A servo motor 96 mm square needs a housing section round its front end turns, between front shield and stator housing, 20 mm from joint to joint. Take z from the front joint. In front, a 73.99 mm spigot, 4 mm long, enters with an O-ring of 1.5 mm cord, held by four M5 screws at (23, 41.5) mm and each quarter turn. Behind, an 82 mm bore, which the shrunk-in stator opens by 0.05 mm, must be centred within 0.01 mm of play; the stator begins at z = 24.95, built to within 0.2 mm. Its end insulator, 75 mm across, reaches forward to z = 17. Four M6 tie screws run rearward from this part at (41.5, 23) mm and each quarter turn. Mounting screws with 10 mm heads pass outside the corners, on a 100 mm circle. The maker has no foundry and needs 4,000 a year.

Pockets, corner notches and a hollow middle make this a poor part to mill from solid. It is forged in 6061 with the parting at the stator end, then turned from both sides where it has to centre something.

The front bore is 74 mm, with a recess for the O-ring and a 20 degree lead-in that keeps the cord from being cut. The rear spigot is 82.04 mm: the 82.05 mm of the opened bore, less 0.01 mm of play. It ends at z = 24.65, 0.3 mm before the stator, so the joint closes before the stack is touched. Inside, the forged wall widens to about 76 mm and clears the insulator.

The tie screws' heads lie in open pockets 10 mm deep, below the front joint. The M5 threads are 13 mm deep. Flutes of 7.3 mm radius in the corners widen the way for the mounting screws' heads.

The part in build123d (millimetres):

```python
"""Winding housing."""

from math import acos, atan2, cos, degrees, hypot, radians, sin, tan
from build123d import *

LOCATE = 0.01  # play of the spigots that centre the rotor in the stator
LEAD = 0.5
SEAM = 0.4
STOCK, DRAFT, CORE_DRAFT = 1, 1, 3  # the motor's shields, winding housing and cover are forged, not die-cast
PITCH = {2.5: 0.45, 3: 0.5, 4: 0.7, 5: 0.8, 6: 1, 8: 1.25}
TAP_DRILL = {2.5: 2.05, 3: 2.5, 4: 3.3, 5: 4.2, 6: 5, 8: 6.8}
CLEARANCE = {2.5: 2.9, 3: 3.4, 4: 4.5, 5: 5.5, 6: 6.6}
DRILL_POINT = 140
GLAND_D = 2.4
GLAND_L = 2
GLAND_LEAD_L, GLAND_LEAD_ANGLE = 0.8, 20  # ISO 3601-2 lead-in at the recesses of the motor's seams
MOTOR_W, LOBE_W, LOBE_R, NOTCH_R = 96, 59, 2.5, 7
FRONT_L = 20
WINDING_L = 20
MOTOR_PCD = 100
FLUTE_R, FLUTE_END = 7.3, 2  # the corners are fluted behind the mounting screws
FRONT_SPIGOT_D = 74
SPIGOT_WALL = 3
PANEL_W, PANEL_DEPTH = 36, 1.2
LOBE_HOLE = (23, 41.5)
SHIELD_THREAD_L = 13
POCKET_L = 10
POCKET_ROOM = 6
POCKET_R = 5
STATOR_D = 82
STACK_AT = 45
STACK_L = 36
STATOR_SHEET = 0.35
SEAT_GROWTH = 0.05  # what the shrunk-in stack opens the housing's front seat by; the spigot that enters it is so much larger
STACK_PLAY = 0.3
STATOR_SHEETS = round(STACK_L / STATOR_SHEET)
STATOR_L = STATOR_SHEETS * STATOR_SHEET
STATOR_AT = STACK_AT + STACK_L - STATOR_L  # its last sheet lies on the housing's shoulder, level with the rotor core's end
HUNG = (Align.CENTER, Align.CENTER, Align.MAX)


def R(size):
    """A rounded corner."""
    return "radius", size


def C(size=LEAD):
    """A chamfered corner."""
    return "chamfer", size


def polar(radius, angle):
    return radius * cos(radians(angle)), radius * sin(radians(angle))


def swung(corner, angle):
    """A corner turned about the origin."""
    return (*polar(hypot(*corner[:2]), degrees(atan2(corner[1], corner[0])) + angle), *corner[2:])


def around(corners, count, first=0):
    """The corners, repeated evenly round the origin."""
    return [swung(corner, first + k * 360 / count) for k in range(count) for corner in corners]


def bolt_circle(radius, count=4, first=45):
    return around([(radius, 0)], count, first)


def slope(length, angle=CORE_DRAFT):
    """What a drafted diameter changes by over a length."""
    return 2 * length * tan(radians(angle))


def corner_paths(corners):
    """For each corner of a closed outline its points (x, y, r); r is the radius of the arc that ends there, positive to the left."""
    paths = []
    for before, corner, after in zip(corners[-1:] + corners[:-1], corners, corners[1:] + corners[:1]):
        if len(corner) == 2:
            paths.append([(*corner, 0)])
            continue
        here, (kind, size) = Vector(corner[:2]), corner[2]
        back, on = (Vector(before[:2]) - here).normalized(), (Vector(after[:2]) - here).normalized()
        leg = size / tan(acos(back.dot(on)) / 2) if kind == "radius" else size
        turn = (size if on.cross(back).Z > 0 else -size) if kind == "radius" else 0
        start, end = here + back * leg, here + on * leg
        paths.append([(start.X, start.Y, 0), (end.X, end.Y, turn)])
    return paths


def outline(corners):
    """The sketch inside a list of corners."""
    points = [point for path in corner_paths(corners) for point in path]
    with BuildSketch() as sketch:
        with BuildLine():
            for start, end in zip(points[-1:] + points[:-1], points):
                if end[2]:
                    RadiusArc(start[:2], end[:2], -end[2])
                else:
                    Line(start[:2], end[:2])
        make_face()
    return sketch.sketch


def section_corners(outside, inside=None):
    """The corners (radius, z) of a turned piece, from its outer and inner steps (diameter, z)."""
    inside = inside or [(0, outside[0][1]), (0, outside[-1][1])]
    return [(d / 2, *rest) for d, *rest in outside + inside[::-1]]


def half_section(outside, inside=None):
    return Plane.XZ * outline(section_corners(outside, inside))


def point_length(d):
    return d / 2 / tan(radians(DRILL_POINT / 2))


def drill_depth(thread, length):
    """A blind tapped hole is drilled three pitches past its thread."""
    return length + 3 * PITCH[thread]


def drilled(d, depth):
    """A blind hole with the drill's point, downward from the origin."""
    with BuildPart() as hole:
        revolve(Plane.XZ * outline([(0, 0), (0, -depth - point_length(d)), (d / 2, -depth), (d / 2, 0)]), Axis.Z)
    return hole.part


def tapped(thread, length, centre_d=0):
    """A blind tapped hole, downward from the origin, with a 60 degree centre if it has a size."""
    with BuildPart() as hole:
        add(drilled(TAP_DRILL[thread], drill_depth(thread, length)))
        Cylinder(thread / 2, length, align=HUNG)
        if centre_d:
            Cone(0, centre_d / 2, centre_d / 2 / tan(radians(30)), align=HUNG)
    return hole.part


def front_face(z):
    """A face that looks toward the output end, with x as in the piece and y reversed."""
    return Plane((0, 0, z), x_dir=(1, 0, 0), z_dir=(0, 0, -1))


def from_front(points, z):
    return [Pos(x, y) * front_face(z).location for x, y in points]


MOUNT_HOLES = bolt_circle(MOTOR_PCD / 2)
SHIELD_HOLES = around([LOBE_HOLE], 4)
TIE_HOLES = around([LOBE_HOLE[::-1]], 4)
LOBED_OUTLINE = around([(MOTOR_W / 2, LOBE_W / 2, R(LOBE_R)), (LOBE_W / 2, LOBE_W / 2, R(NOTCH_R)), (LOBE_W / 2, MOTOR_W / 2, R(LOBE_R))], 4)


def lobed_forging(parting, end):
    """The motor's section, drafted from the parting to a seam at its end, with stock on that end."""
    way = 1 if end > parting else -1
    with BuildPart() as block:
        extrude(Pos(Z=parting) * outline(LOBED_OUTLINE) if way > 0 else front_face(parting) * outline(LOBED_OUTLINE), abs(end - parting) + STOCK, taper=DRAFT)
        chamfer(block.faces().sort_by(Axis.Z)[-1 if way > 0 else 0].edges(), SEAM + STOCK)
    return block.part


def forged_spigot(d, root, end):
    """A spigot with its stock, blended into the face that it stands on."""
    way = STOCK if end > root else -STOCK
    with BuildPart() as spigot:
        revolve(half_section([(d + 7, root), (d + 7, root + way), (d + 2 * STOCK + slope(abs(end - root)), root + way, R(2)), (d + 2 * STOCK, end + way)]), Axis.Z)
    return spigot.part


def side_panels():
    """The shallow panels on both sides."""
    with BuildSketch() as panels:
        with PolarLocations(MOTOR_W / 2, 2):
            Rectangle(2 * PANEL_DEPTH, PANEL_W)
    return panels.sketch


def corner_flutes(floor, mouth):
    """The four flutes of a forging, drafted from their floor to their open end."""
    length = abs(mouth - floor)
    with BuildPart() as flute:
        revolve(half_section([(2 * FLUTE_R, 0, R(1.5)), (2 * FLUTE_R + slope(length, 1.2), length)]), Axis.Z)
    return [place * flute.part for place in (from_front(MOUNT_HOLES, floor) if mouth < floor else [Pos(*at, floor) for at in MOUNT_HOLES])]


SWING_D = 122  # clears the corners of every motor housing
WINDING_END = STATOR_AT - STACK_PLAY - FRONT_L
WINDING_ROOM_D, WINDING_SPIGOT_D = STATOR_D - 2 * SPIGOT_WALL, STATOR_D + SEAT_GROWTH - LOCATE
WINDING_OUTSIDE = [(SWING_D, 0), (SWING_D, WINDING_L), (WINDING_SPIGOT_D, WINDING_L), (WINDING_SPIGOT_D, WINDING_END, C())]
GLAND_MOUTH_D = GLAND_D + slope(GLAND_LEAD_L, GLAND_LEAD_ANGLE)
WINDING_INSIDE = [
    (FRONT_SPIGOT_D + GLAND_MOUTH_D, 0), (FRONT_SPIGOT_D + GLAND_D, GLAND_LEAD_L), (FRONT_SPIGOT_D + GLAND_D, GLAND_L),
    (FRONT_SPIGOT_D, GLAND_L, C(0.3)), (FRONT_SPIGOT_D, WINDING_END)]


def winding_housing_forging():
    with BuildPart() as forging:
        add(lobed_forging(WINDING_L + STOCK, 0))
        add(forged_spigot(STATOR_D, WINDING_L, WINDING_END))
        revolve(half_section([(FRONT_SPIGOT_D - 3 * STOCK, -STOCK), (FRONT_SPIGOT_D - 2 * STOCK, POCKET_L - 2), (WINDING_ROOM_D - 0.5, POCKET_L + 2),
                              (WINDING_ROOM_D + 0.8, WINDING_END + STOCK)]), Axis.Z, mode=Mode.SUBTRACT)
        extrude(Pos(Z=-STOCK) * side_panels(), POCKET_L + STOCK, taper=DRAFT, mode=Mode.SUBTRACT)
        add(corner_flutes(WINDING_L - FLUTE_END, -2 * STOCK), mode=Mode.SUBTRACT)
        x, y = LOBE_HOLE[1] - POCKET_ROOM, LOBE_HOLE[0] - POCKET_ROOM
        pocket = outline([(x, y, R(POCKET_R)), (x + 16, y), (x + 16, LOBE_W / 2 + 3), (x, LOBE_W / 2 + 3)])
        for angle in range(0, 360, 90):  # the tie screws' heads lie in open pockets
            extrude(Pos(Z=-STOCK) * Rot(Z=angle) * pocket, POCKET_L + STOCK, taper=1.5, mode=Mode.SUBTRACT)
    return forging.part


with BuildPart() as housing:
    add(winding_housing_forging())
    revolve(half_section(WINDING_OUTSIDE, WINDING_INSIDE), Axis.Z, mode=Mode.INTERSECT)
    with Locations(TIE_HOLES):
        Hole(CLEARANCE[6] / 2)
    with Locations(from_front(SHIELD_HOLES, 0)):
        add(tapped(5, SHIELD_THREAD_L), mode=Mode.SUBTRACT)

result = housing.part
```
